- Guides an 8 mm plastic axle that swivels all round and slides, in the printed nylon deck of a ceiling robot.
- Heights are from a shoulder in the deck: a 14 mm recess opens above it, and an 11 mm bore runs 10.5 mm below it.
- The axle has a 14 mm flange whose lower face is 18.5 mm above the shoulder at mid travel. From there it may sink 6 mm and no more.
- A stop ring on the axle lies 17.5 mm below the shoulder at mid travel, and should allow 5 mm of rise.
- A coil spring, 11.6 mm outside and 10.2 inside, is 17 mm long at mid travel. It surrounds the axle under the flange and needs a seat and a guide.
- The wheel above rolls freely and pushes down with up to 4.3 N, 18 mm off the axis; the slide must not bind.
- No regular oiling. 20 a year.

An off-centre push makes a short guide bind, so length comes first. The bush is 25 mm long against an offset of 18. Its ends press on the axle with 18/25 of the push, and at a friction of 0.2 they hold back only 2 x 0.2 x 0.72 = 29% of it.

Phosphor bronze runs against plastic without regular oiling. Body and bore are turned in one chucking, so they share an axis. The bore is 8.1 mm.

A flange, 13.5 mm across and 1.5 thick, rests on the deck's shoulder and seats the spring. Above it, an 11 mm nose of 9.7 mm diameter stands inside the coils and keeps them from buckling. Its end also meets the axle's flange after 6 mm. The lower end stops 12.5 mm below the shoulder, which gives the stop ring its 5 mm.

The body is 10.7 mm in an 11 mm bore, which leaves 0.15 mm all round for glue.

The part in CadQuery (millimetres):

```python
"""Guide bush. Longer than the wheel's 18 mm offset, so that the slide runs freely. Its nose guides the spring and ends the stroke.

z = 0 is the flange's upper face, 1.5 mm above the deck's shoulder; z points up, toward the wheel."""

import cadquery as cq

SLIDE_IN = 6
SPRING_L = 17
BUSH_D, BUSH_FLANGE_D, BUSH_FLANGE_T, BUSH_L, BUSH_BORE = 11, 13.5, 1.5, 14, 8.1
BUSH_NOSE_D, BUSH_NOSE_L = 9.7, SPRING_L - SLIDE_IN  # inside the spring

BUSH_GLUED_D = BUSH_D - 0.3

nose = BUSH_NOSE_D / 2
bush = (
    cq.Workplane("XZ")
    .polyline([
        (BUSH_BORE / 2, BUSH_NOSE_L),
        (nose - 0.3, BUSH_NOSE_L),
        (nose, BUSH_NOSE_L - 0.3),
        (nose, 0),
        (BUSH_FLANGE_D / 2, 0),
        (BUSH_FLANGE_D / 2, -BUSH_FLANGE_T),
        (BUSH_GLUED_D / 2, -BUSH_FLANGE_T),
        (BUSH_GLUED_D / 2, 0.4 - BUSH_L),
        (BUSH_GLUED_D / 2 - 0.4, -BUSH_L),
        (BUSH_BORE / 2, -BUSH_L),
    ])
    .close()
    .revolve(360, (0, 0, 0), (0, 1, 0))
)

result = bush
```
